The sloping operator's console of a benchtop machine, a welded box of steel sheet, has to be closed from below, and the middle of its front lip closed too. From the centre of the console's front face and its underside, the side walls' inner faces stand at x = ±341.5 and turn into the front with an inside radius of 43.5; the sloping face comes down to 24.3 up at the front, the machine's bed plate begins 113 back, and two panels with sockets, between x = 140 and 248 on each side, stand 10 to 11.5 back. Two cable connectors stand on this part 72 back, with M3 threads at x = ±23 and at 205 and 231, and are plugged by hand; an M4 earth stud is at x = 265, 68 back. The yearly need is 200.

This closes a welded sheet box, so it is sheet of the same kind: 1.5 mm steel, laser cut and bent once. It is welded in and powder coated with the rest.

The outline follows the inside of the walls, with 43.5 mm corners, so the weld runs along an edge that needs no fitting. At the front a flange 280 mm wide turns up 24.3 mm and meets the sloping face. This makes the middle of the lip without another piece or seam. On both sides of it the sheet is cut back to 11.5 mm, which leaves the socket panels their recesses.

The rear edge stops 0.3 mm short of the bed plate, so the console can be put on and taken off. Holes of 3.4 mm hold the connectors from below, and one of 4.5 mm takes the earth stud. Round that one the upper face is masked before coating, 12 mm across, because powder insulates and the earth's ring terminal needs bare steel under it.

The model, in build123d:

```python
"""Console floor. Closes the console from below; its flange is the middle of the lip.

Drawn in the machine's frame: the console's front face is at y = -138, its underside at z = 15, and y runs to the rear.
"""

import math
from build123d import *

def pair(apart, middle=0):
    return (middle - apart / 2, middle + apart / 2)


def grid(firsts, seconds):
    return [(a, b) for a in firsts for b in seconds]


CLEARANCE = {3: 3.4, 4: 4.5, 5: 5.5, 6: 6.6, 8: 9}
SKIN = 1.5
SEAM_GAP = 0.3
FOOT_H = 15
BED_FRONT = -25
HALF = 343
DECK = 165
INNER = HALF - SKIN
FRONT = -138
CREASE = -31
SLOPE = 50
CORNER_R = 45
LIP_TOP = DECK - (CREASE - FRONT - SKIN) * math.tan(math.radians(SLOPE))
RECESS, RECESS_Y = (140, 248), FRONT + 10
PORT_Z = 28
ROCKER_AT = (218, PORT_Z - 1)
CONSOLE_PLUGS = {"Signal": (0, 56), "Mains": (ROCKER_AT[0], 36)}  # place and width
SOCKET_Y = -66
SOCKET_SCREWS = [(x, SOCKET_Y) for middle, wide in CONSOLE_PLUGS.values() for x in pair(wide - 10, middle)]
CONSOLE_EARTH_AT = (265, -70)
WAYS = {"+X": (1, 0, 0), "-X": (-1, 0, 0), "+Y": (0, 1, 0), "-Y": (0, -1, 0), "+Z": (0, 0, 1), "-Z": (0, 0, -1)}
SINKING = (Align.CENTER, Align.CENTER, Align.MAX)
CUT = Mode.SUBTRACT


def seats(way, level, spots=((0, 0),)):
    """Places on the face that looks toward `way` at `level`; each spot gives the other two coordinates in the order x, y, z."""
    axis = "XYZ".index(way[1])
    across = WAYS["+Y" if axis == 0 else "+X"]
    return [Location(Plane((*spot[:axis], level, *spot[axis:]), x_dir=across, z_dir=WAYS[way])) for spot in spots]


def patch(firsts, seconds, radius=0, mode=Mode.ADD):
    """A rectangle of a sketch, from edge to edge."""
    size = (abs(firsts[1] - firsts[0]), abs(seconds[1] - seconds[0]))
    with Locations((sum(firsts) / 2, sum(seconds) / 2)):
        RectangleRounded(*size, radius, mode=mode) if radius else Rectangle(*size, mode=mode)


def block(xs, ys, zs, mode=Mode.ADD):
    with Locations((sum(xs) / 2, sum(ys) / 2, sum(zs) / 2)):
        Box(abs(xs[1] - xs[0]), abs(ys[1] - ys[0]), abs(zs[1] - zs[0]), mode=mode)


def bore(places, d, depth, lead_in=0):
    with Locations(*places):
        Cylinder(d / 2, depth, align=SINKING, mode=CUT)
        if lead_in:
            Cone(d / 2, d / 2 + lead_in, lead_in, align=SINKING, mode=CUT)


def clearance(places, screw, depth):
    bore(places, CLEARANCE[screw], depth)


def round_corners(sketch, spots, radius):
    fillet([min(sketch.vertices(), key=lambda v: math.dist((v.X, v.Y), spot)) for spot in spots], radius)


def folded(corners, thickness, radius, plane=Plane.XY):
    """The section of a sheet whose outer face runs anticlockwise through `corners`; `radius` is that of its bends' inside."""
    with BuildSketch(plane) as section:
        with BuildLine():
            FilletPolyline(*corners, radius=radius + thickness)
            offset(amount=thickness, side=Side.LEFT)
        make_face()
    return section.sketch


def console_plan(rear, plane=Plane.XY):
    """The room between the cheeks, seen from above."""
    with BuildSketch(plane) as plan:
        patch(pair(2 * INNER), (FRONT + SKIN, rear))
        round_corners(plan, grid(pair(2 * INNER), [FRONT]), CORNER_R - SKIN)
    return plan.sketch


behind_ports = RECESS_Y + SKIN
with BuildPart() as floor:
    extrude(console_plan(BED_FRONT - SEAM_GAP, Plane.XY.offset(FOOT_H)), SKIN)
    block(pair(2 * RECESS[1]), (FRONT, behind_ports), (FOOT_H, LIP_TOP), CUT)
    extrude(folded([(FRONT, LIP_TOP), (FRONT, FOOT_H), (behind_ports, FOOT_H)], SKIN, SKIN, Plane.YZ), RECESS[0], both=True)
    clearance(seats("-Z", FOOT_H, [CONSOLE_EARTH_AT]), 4, SKIN)
    clearance(seats("-Z", FOOT_H, SOCKET_SCREWS), 3, SKIN)

result = floor.part
```
